A pressure fermenter's lid is held down by a ring that the brewer screws on by hand, often with wet hands. Heights are from the neck's rim, up positive.

- Neck: 123 mm outside. Its thread has 5 mm pitch and three turns, with centres from -17.5 to -2.5. It is 2 mm high and 2.6 mm wide at the root, with 15° flanks and short gaps every half turn.
- Handle arms below the neck's thread reach up to -22.
- Lid flange: 122.8 mm across, 4 mm thick, lying on the rim, its top edge chamfered 1 mm.
- Fittings on the lid lie within 109 mm diameter.
- The lid pushes up with 2.5 kN in use and 5.2 kN on test.
- Beer and cleaner, -2 to 50 °C.
- The shop's moulds cannot unscrew a thread.
- 10,000 a year.

The 5.2 kN test load goes in at an inner shoulder and out through the thread. The shoulder's 115 mm mouth clears the fittings and bears on the flange over about 1070 mm², so it sees 4.9 MPa.

I choose polypropylene with 30% glass, which stands the cleaner and is stiff enough for a 4.5 mm top. The bore is moulded plain, and the thread is cut afterwards. The groove is 0.6 mm wider than the neck's thread and leaves at least 3 mm of wall behind it. The collar's own thread is about 3.1 mm wide at its root, so it shears at about 1.5 MPa on test.

The lower edge stops 2 mm above the handle arms, and the whole is 30 mm high. Eighteen ribs, 4 mm wide, give wet fingers a hold and run along the mould's pull. A 146 mm brim stiffens the open edge.

The part in CadQuery (millimetres):

```python
"""Collar. z = 0 is its lower edge, 20 mm below the neck's rim; RIM_Z, NECK_THREAD_Z and COLLAR_Z are heights above the fermenter's floor."""

from math import radians, tan
import cadquery as cq

NECK_R = 61.5
RIM_Z = 560
NECK_PITCH = 5
NECK_THREAD_Z = 542.5
THREAD_W = 2.6
THREAD_FLANK = 15
COLLAR_Z, COLLAR_R, COLLAR_TOP_T, COLLAR_MOUTH_R, COLLAR_FILLET = 540, 67.2, 4.5, 57.5, 7
BRIM_R, BRIM_H = 73, 3
RIBS, RIB_W, RIB_R, RIB_RISE = 18, 4, 70.5, 1.5
COLLAR_BORE_R, COLLAR_LEAD_IN, GROOVE_R, GROOVE_PLAY, GROOVE_TURNS = 61.9, 2.5, 63.9, 0.6, 4.5
DRAFT = 0.6
ROOT_FILLET = 0.8  # where the ribs stand on the wall
LID_T = 4
SHOULDER_H = RIM_Z + LID_T - COLLAR_Z
GROOVE_Z = NECK_THREAD_Z - COLLAR_Z + GROOVE_PLAY / 2 - NECK_PITCH
SLOPE = tan(radians(DRAFT))


def section(points):
    """Half of a round piece's section, from (radius, height) corners."""
    return cq.Workplane("XZ").polyline(points).close()


def thread_sweep(r0, r1, w0, z, start, turns):
    """A stretch of the neck's trapezoidal thread, w0 wide at radius r0, from the angle start at height z."""
    w1 = w0 - 2 * (r1 - r0) * tan(radians(THREAD_FLANK))
    path = cq.Wire.makeHelix(NECK_PITCH, NECK_PITCH * turns, r0, cq.Vector(0, 0, z))
    shape = section([(r0, z - w0 / 2), (r1, z - w1 / 2), (r1, z + w1 / 2), (r0, z + w0 / 2)])
    return shape.sweep(cq.Workplane(obj=path), isFrenet=True).rotate((0, 0, 0), (0, 0, 1), start)


def collar_crown(radius, height):
    """A drafted drum with a round shoulder."""
    drum = cq.Workplane(obj=cq.Solid.makeCone(radius, radius - height * SLOPE, height))
    return drum.faces(">Z").edges().fillet(COLLAR_FILLET)


def collar_room():
    top = SHOULDER_H + COLLAR_TOP_T
    return [(0, 0), (GROOVE_R + 0.3, 0), (COLLAR_BORE_R + SHOULDER_H * SLOPE / 2, COLLAR_LEAD_IN),
            (COLLAR_BORE_R - SHOULDER_H * SLOPE / 2, SHOULDER_H - 1), (COLLAR_BORE_R - 1.2, SHOULDER_H),
            (COLLAR_MOUTH_R, SHOULDER_H), (COLLAR_MOUTH_R - 0.1, top), (0, top)]


height = SHOULDER_H + COLLAR_TOP_T
crown = collar_crown(COLLAR_R, height)


def is_rib_root(edge):
    """Whether an edge is one where a rib meets the crown."""
    middle = cq.Vertex.makeVertex(*edge.positionAt(0.5).toTuple())
    return edge.geomType() != "CIRCLE" and crown.val().distance(middle) < 0.01


rib_sketch = (
    cq.Sketch()
    .parray((RIB_R + COLLAR_MOUTH_R) / 2 + 2, 0, 360, RIBS)
    .rect(RIB_R - COLLAR_MOUTH_R - 4, RIB_W)
    .reset()
    .vertices()
    .fillet(1.5)
)
collar = (
    cq.Workplane("XY")
    .placeSketch(rib_sketch)
    .extrude(height + RIB_RISE, taper=DRAFT)
    .intersect(collar_crown(RIB_R + 0.5, height + RIB_RISE))
    .union(crown)
)
collar = collar.edges().filter(is_rib_root).fillet(ROOT_FILLET)

brim = section([(0, 0), (BRIM_R, 0), (BRIM_R, BRIM_H - 0.5), (COLLAR_R - 0.5, BRIM_H), (0, BRIM_H)])
collar = collar.union(brim.revolve(360, (0, 0, 0), (0, 1, 0)))
collar = collar.cut(section(collar_room()).revolve(360, (0, 0, 0), (0, 1, 0)))

for k in range(round(2 * GROOVE_TURNS)):  # the groove's lower flank bears under the neck's thread
    z = GROOVE_Z + NECK_PITCH * k / 2
    collar = collar.cut(thread_sweep(NECK_R, GROOVE_R, THREAD_W + GROOVE_PLAY, z, 180 * k, 0.5))

result = collar
```
